- Passes the thrust of a corner jack into a cart's frame.
- Datum: the jack's vertical screw axis and its flat top face, on which this part lies.
- The jack's flange is 170 mm wide and 18 thick. Its four 17.5 mm holes lie 62 mm to each side, 115 mm inboard and 75 mm outboard.
- A tube of 60 mm diameter rises from the jack, with a switch boss that reaches 41.5 mm from the axis. Jack and tube go in from below.
- Above stand two frame posts, 12.7 mm thick, outer faces 100 mm apart, running from 138 mm inboard to the cart's end wall, 101.3 mm outboard.
- Thrust 30 kN upward; with the foot raised, about 27 kg hangs here.
- 240 a year.

The thrust only has to cross from the jack's face to the posts right above it, so bending is slight. What sets the thickness is the thread. An M16 nut, 24 mm across flats, would touch the posts' outer faces and sit on their welds, so the four holes are tapped. In 19.05 mm plate, a 35 mm bolt through the 18 mm flange gets 17 mm of thread, just over one diameter, and doesn't stand out on top. These bolts carry only the hanging jack.

The 90 mm hole lets the tube and its switch boss pass from below with 3.5 mm to spare.

The plate is 180 mm wide, so it covers the jack's flange with 5 mm over on each side. It runs 239.3 mm, the full length of the posts up to the end wall, and can be welded to all three. It is S355, laser-cut, and tapped in a jig.

The model, in CadQuery:

```python
"""Jack seat."""

import cadquery as cq

SHEET = 3.04
PLATE = 12.7
HEAVY = 19.05
DECK_L = 2500
OVERHANG = 20
SKIN_Y = DECK_L / 2 - OVERHANG
FRAME_Y = SKIN_Y - SHEET
INNER_Y = FRAME_Y - PLATE
HAND_Y = 1050
WORM_OFF = 63
JACK_Y = HAND_Y + WORM_OFF
JACK_BOLTS, SEAT_FRONT = [(x, y) for y in (-115, 75) for x in (-62, 62)], -138

seat = (
    cq.Workplane("XY")
    .moveTo(-90, SEAT_FRONT)
    .rect(180, INNER_Y - JACK_Y - SEAT_FRONT, centered=False)
    .moveTo(0, 0)
    .circle(90 / 2)
    .pushPoints(JACK_BOLTS)
    .circle(16 / 2)
    .extrude(HEAVY)
)

result = seat
```
